A ring-shaped air piston lifts the clamping ring of a vacuum valve against springs. 200 are needed a year. Datum: chamber axis and chamber floor, z = 0.

- Chamber: radii 185 and 217, lid at z 23. Air at up to 7 bar comes from below.
- Clamped, the piston must stay clear of the floor; after 5 mm of rise it stops flat on the lid.
- Eight 12 mm rods on radius 201, every 45°, come from below. Their shoulders stand at z 6.5 when clamped, and each ends in an M8 thread. They must stay square and in place.
- 32 springs, 22 mm outside, on radius 201 at every 30° and 9° to each side, none at 0, 90, 180 and 270°; lower ends at z 7. Together 13.5 kN clamped, 16.9 kN raised.
- A nozzle in the lid at radius 207, 274°, must be shut by a rubber disc, 8 x 3, in the last 0.5 mm.
- Heated to 120 °C with the valve.

With the top at z 18, the piston meets the lid after 5 mm. It is 14 mm thick and so clears the floor by 4 mm. Spring pockets 11 mm deep leave a 3 mm floor, on which 7 bar makes only 0.75 × 0.7 × (11.5/3)² = 8 MPa.

I turn it from a 6061 ring blank, the grooves first, then bore for rods and springs. It runs 0.25 mm clear of both chamber walls. A guide band sits in the inner groove near the bottom, and one O-ring seals each wall. The seal grooves come within 1.5 mm of the spring pockets. The rib between the band's groove and the inner seal's is thinner still, 1.1 mm.

A thread alone would not place a rod well. Each therefore has a 12 mm seat bored 2.5 mm deep, which centres its shoulder, with the M8 thread above it. The rubber disc sits in a recess 2.5 mm deep and stands 0.5 mm proud, which sets the point where it shuts the nozzle.

The part in CadQuery (millimetres):

```python
"""Annular piston. Here z = 0 is its underside, which stands 4 mm above the chamber floor when clamped."""

from math import cos, radians, sin
import cadquery as cq


def polar(r, angle):
    return (r * cos(radians(angle)), r * sin(radians(angle)))


PIN_R = 201
PIN_COUNT = 8
PIN_D = 12
PIN_THREAD = 8
PIN_PILOT = 2.5
CHAMBER_IN = 185
CHAMBER_OUT = 217
PISTON_T = 14
PISTON_SEAL_Z = 8.8
BAND_Z = 1.4
BAND = (1.5, 4)
SPRINGS = [polar(PIN_R, a + b) for a in range(0, 360, 30) for b in (-9, 0, 9) if (a + b) % 90]  # clear of the pins
SPRING_POCKET = 23
POCKET_IN_PISTON = 11
NOZZLE = polar(207, 274)
NOZZLE_SEAT = (10, 2.5)


def turned(profile, grooves=()):
    """A profile of (r, z) revolved about z; each groove is two radii, its middle and its width."""
    part = cq.Workplane("XZ").polyline(profile).close().revolve(360, (0, 0, 0), (0, 1, 0))
    for r0, r1, z, width in grooves:
        part = part.cut(
            cq.Workplane("XZ")
            .moveTo((r0 + r1) / 2, z)
            .rect(abs(r1 - r0), width)
            .revolve(360, (0, 0, 0), (0, 1, 0))
        )
    return part


PISTON_OUTSIDE = [(CHAMBER_OUT - 0.6, 0), (CHAMBER_OUT - 0.25, 0.7), (CHAMBER_OUT - 0.25, PISTON_T)]
PISTON_INSIDE = [(CHAMBER_IN + 0.6, 0), (CHAMBER_IN + 0.25, 0.7), (CHAMBER_IN + 0.25, PISTON_T)]
PISTON_GROOVES = [(CHAMBER_OUT, CHAMBER_OUT - 3, PISTON_SEAL_Z, 4.4), (CHAMBER_IN, CHAMBER_IN + 3, PISTON_SEAL_Z, 4.4),
                  (CHAMBER_IN, CHAMBER_IN + BAND[0], BAND_Z + BAND[1] / 2, BAND[1] + 0.2)]

piston = turned(PISTON_OUTSIDE + PISTON_INSIDE[::-1], PISTON_GROOVES)
piston = (
    piston.faces(">Z").workplane(origin=(0, 0, PISTON_T))
    .pushPoints(SPRINGS)
    .circle(SPRING_POCKET / 2)
    .cutBlind(-POCKET_IN_PISTON)
)
piston = (
    piston.faces(">Z").workplane(origin=(0, 0, PISTON_T))
    .pushPoints([NOZZLE])
    .circle(NOZZLE_SEAT[0] / 2)
    .cutBlind(-NOZZLE_SEAT[1])
)
# a bored seat places each pin; M8 with a sealant that locks it
piston = (
    piston.faces("<Z").workplane(origin=(0, 0, 0))
    .polarArray(PIN_R, 0, 360, PIN_COUNT)
    .cboreHole(PIN_THREAD, PIN_D, PIN_PILOT)
)

result = piston
```
